- Shields the live 48 V driver board on the back end of a robot's joint drive. 16 a year.
- Datum: the drive's axis, with 0° through the first screw.
- Three M3 screws on a 44 mm circle, at 0°, 120° and 240°, pass spacers that hold the cover 4 mm above the board.
- Two power sockets at ±35°: 10 mm wide, 17.3 to 26.3 mm from the axis, 5.2 mm high.
- Two signal sockets at ±85°: 8 mm wide, 22.2 to 26.4 mm from the axis, 3.4 mm high.
- All four plugs go in radially, by hand, with the cover in place.
- The finished drive slides through a 55 mm bore, this end first.
- The board is cooled partly by free air; dry indoor use.

The cover has to guard the board and still leave four plugs and the air free. It is a flat disc, laser-cut from 1.5 mm 6061 and anodised. No bend is needed, because the spacers set its height. At 54 mm across it passes the 55 mm bore.

The power sockets are 5.2 mm high in a 4 mm gap, so the disc must be open over them. Two slots 12 mm wide start 16.3 mm from the axis and leave 1 mm round each socket. The signal sockets fit under the disc, but their small plugs need a fingertip, so notches 16 mm wide lay them open from 20.2 mm outward.

Nine radial slots of 9 x 3 mm let warm air out. They end 14 mm from the axis, short of the socket openings. The three screw holes are 3.4 mm, and there is a 5.5 mm hole in the middle.

The part in build123d (millimetres):

```python
"""Small board cover. All four plugs go in and out with it in place."""

from dataclasses import dataclass
from build123d import *

LEFT, RIGHT = 1, -1
SIDES = {LEFT: "left", RIGHT: "right"}
CLEARANCE = {3: 3.4, 4: 4.5, 5: 5.5, 6: 6.6}
COUNTERBORE = {3: 6.5, 4: 8, 5: 10, 6: 11}
BELOW = (Align.CENTER, Align.CENTER, Align.MAX)


def circle(diameter, count, start=0, z=0, flip=False):
    """Frames on a bolt circle; flipped, their heads are at -z."""
    return [Rot(0, 0, start + 360 * k / count) * Pos(diameter / 2, 0, z) * Rot(180 * flip, 0, 0) for k in range(count)]


def raised(places, by):
    return [p * Pos(0, 0, by) for p in places]


def drill(places, diameter, depth):
    with Locations(*places):
        Cylinder(diameter / 2, depth, align=BELOW, mode=Mode.SUBTRACT)


def clear(places, m, grip, sunk=0):
    """Clearance holes through the grip above the frames."""
    drill(raised(places, grip), CLEARANCE[m], grip)
    if sunk:
        drill(raised(places, grip + sunk), COUNTERBORE[m], sunk)


FACE_GAP = 2  # the hub stands so far out of its housing
HUB_SCREWS = 8
RING_FACE = 7  # a shoulder covers so much of a crossed roller ring's diameter
FLANGE_GAP = 0.2
FRONT_FLANGE_LAP, FLANGE_SINK = 1.5, (5.9, 3.1)  # at the front, its joint lies so far beside the ring's face, and its screws are sunk
REAR_FLANGE_STEP = 10
REAR_FLANGE_T = 5
WASHER = 2
SPLINE_SCREWS = 12
BEARING_LIP = 21.5
LIP_T = 1.5
CAN_WALL = 6
ENCODER_MAGNET = 2
RING_MAGNET = (13, 20, 3)
RECESS_DEPTH = 4
BOARD_D, BOARD_T, BOARD_PCD = 54, 1.6, 44
BOARD_GAP = 4
COVER_T = 1.5
BOARD_SCREWS = circle(BOARD_PCD, 3)
PLUG_ANGLE = 35
PLUG_PINS = 13.2
SOCKET_SIZE = (9, 10, 5.2)
SOCKET_MOUTH = 13.1
PLUG_SEATS = {s: Rot(0, 0, s * PLUG_ANGLE) * Pos(PLUG_PINS, 0, 0) for s in SIDES}  # between a socket's pins, x outward
SIGNAL_ANGLE, SIGNAL_MOUTH, SIGNAL_NOTCH = 85, 26.4, 16  # Molex PicoBlade, five poles, at the board's edge: one in, one out
SIGNAL_SOCKET = (4.2, 8, 3.4)
SIGNAL_SEATS = {s: Rot(0, 0, s * SIGNAL_ANGLE) * Pos(SIGNAL_MOUTH, 0, 0) for s in SIDES}  # under a socket's mouth, x outward
FINGER_ROOMS = {size: [Rot(0, 0, s * angle) * Pos(radius, 0, 0) for s in SIDES] for size, angle, radius in ((46, 55, 45), (30, SIGNAL_ANGLE, 40))}  # cut out of what overhangs the plugs


@dataclass(frozen=True)
class Drive:
    name: str
    od: float
    nose: float  # pilot at the output end, back to the mounting face
    can: float
    mount_face: float
    mount_pcd: float
    mount_m: int
    mount_n: int
    tie_pcd: float
    tie_n: int
    hub: float
    hub_length: float
    hub_pilot: float
    hub_pcd: float
    hub_m: int
    hub_thread: float  # its depth
    seal: float
    seal_width: float
    roller: tuple  # bore, outside, rollers' circle
    size: int  # of the reducer, in tenths of an inch
    ratio: int
    spline: tuple  # outside, width, bolt circle, screw
    cup: tuple  # length, boss, bore, bolt circle, screws, screw
    wave: tuple  # hub height, hub, bore, set screw
    motor: tuple  # outside, stack, length over the windings, air gap diameter, rotor bore, rim
    rated: float
    peak: float
    speed: float
    roller_width: float = 10
    ring_washer: float = WASHER
    flange_pcd: float = 62
    flange_n: int = 8
    face: float = FACE_GAP  # of the fixed part
    flange_lap: float = -FRONT_FLANGE_LAP

    teeth = property(lambda d: 2.54 * d.size)
    hollow = property(lambda d: round(d.teeth) + 1)  # the wave generator passes it
    z_roller = property(lambda d: d.hub_length + d.roller_width)
    z_flange = property(lambda d: d.z_roller + REAR_FLANGE_STEP if d.by_nose else d.hub_length + d.flange_lap)  # where its screws enter the housing
    flange_grip = property(lambda d: FLANGE_GAP + REAR_FLANGE_T if d.by_nose else d.z_flange - d.face - FLANGE_SINK[1])
    flange_places = property(lambda d: circle(d.flange_pcd, d.flange_n, 0, d.z_flange, flip=not d.by_nose))
    lip = property(lambda d: d.roller[1] - RING_FACE)
    z_seal = property(lambda d: FACE_GAP + d.seal_width + 0.5)
    z_cup = property(lambda d: d.z_roller + d.ring_washer)
    z_boss = property(lambda d: d.z_cup + round(0.084 * d.teeth, 1))
    z_spline = property(lambda d: d.z_cup + d.cup[0])
    z_split = property(lambda d: d.z_spline + d.spline[1] - 3)
    z_mid = property(lambda d: d.z_spline + d.spline[1])
    z_set = property(lambda d: d.z_mid + d.wave[0] / 2)
    z_wave = property(lambda d: d.z_mid + d.wave[0])
    z_lip = property(lambda d: d.z_wave + (0.5 if d.wave[1] > BEARING_LIP else -1))
    z_bearing = property(lambda d: d.z_lip + LIP_T)
    z_shield = property(lambda d: d.z_wave + 1.5)
    z_can = property(lambda d: d.z_wave + 3)
    z_windings = property(lambda d: d.z_can + 2.5)
    z_stack = property(lambda d: d.z_windings + (d.motor[2] - d.motor[1]) / 2)
    z_wall = property(lambda d: d.z_windings + d.motor[2] + 1)
    z_rear_bearing = property(lambda d: d.z_wall - 0.5)
    z_back = property(lambda d: d.z_wall + CAN_WALL)
    z_board = property(lambda d: d.z_back + BOARD_GAP)
    z_ring = property(lambda d: d.z_board - 0.5 - RING_MAGNET[2])
    z_recess = property(lambda d: d.z_ring + RING_MAGNET[2] / 2 - RECESS_DEPTH)
    z_magnet = property(lambda d: d.z_board - 2.1 - ENCODER_MAGNET)
    z_cover = property(lambda d: d.z_board + BOARD_T + BOARD_GAP)
    length = property(lambda d: d.z_cover + COVER_T)
    coil_bore = property(lambda d: d.motor[3] + 2.6)
    by_nose = property(lambda d: d.nose < d.od)
    z_ties = property(lambda d: d.z_back if d.by_nose else d.mount_face)
    hub_places = property(lambda d: circle(d.hub_pcd, HUB_SCREWS, 180 / HUB_SCREWS, flip=True))
    dowel_place = property(lambda d: circle(d.hub_pcd, 1, flip=True))
    mount_places = property(lambda d: circle(d.mount_pcd, d.mount_n, 180 / d.mount_n, d.mount_face, flip=d.by_nose))

    def ties(self, z):
        return circle(self.tie_pcd, self.tie_n, 0, z)

    def spline_places(self, z):
        return circle(self.spline[2], SPLINE_SCREWS, 0, z, flip=True)

    def cup_places(self, z):
        return circle(self.cup[3], self.cup[4], 0, z)


SMALL = Drive("Small", od=70, nose=70, can=55, mount_face=62, mount_pcd=65, mount_m=3, mount_n=6, tie_pcd=65, tie_n=3,
              hub=42, hub_length=10, hub_pilot=20, hub_pcd=33, hub_m=4, hub_thread=7, seal=52, seal_width=4, roller=(30, 55, 42.1),
              size=17, ratio=100, spline=(60, 6.5, 54, 3), cup=(21.4, 27.2, 10, 19, 6, 5), wave=(4.6, 18.8, 8, 3),
              motor=(50, 14, 22, 35, 26, 1.6), rated=24, peak=54, speed=225)


def signal_notches(frame, thickness):
    """Lays the two signal sockets open, with a finger's width."""
    with Locations(*(frame * place * Pos(-SIGNAL_SOCKET[0] - 2, 0) for place in SIGNAL_SEATS.values())):
        Box(BOARD_D, SIGNAL_NOTCH, thickness, align=(Align.MIN, Align.CENTER, Align.MIN), mode=Mode.SUBTRACT)


d = SMALL

radius = (d.can - 1) / 2
with BuildPart() as cover:
    with BuildSketch():
        Circle(radius)
        Circle(2.75, mode=Mode.SUBTRACT)
        with PolarLocations(9.5, 9):
            SlotOverall(9, 3, mode=Mode.SUBTRACT)  # vents
        if d.by_nose:
            with PolarLocations(35, 5, 120, 150):
                SlotOverall(14, 6, mode=Mode.SUBTRACT)
            for size, spots in FINGER_ROOMS.items():
                with Locations(*spots):
                    Circle(size / 2, mode=Mode.SUBTRACT)
        with Locations(*(place * Pos(SOCKET_MOUTH - SOCKET_SIZE[0] - 1, 0) for place in PLUG_SEATS.values())):
            Rectangle(radius, SOCKET_SIZE[1] + 2, align=(Align.MIN, Align.CENTER), mode=Mode.SUBTRACT)
    extrude(amount=COVER_T)
    signal_notches(Pos(), COVER_T)
    clear(BOARD_SCREWS, 3, COVER_T)

result = cover.part
```
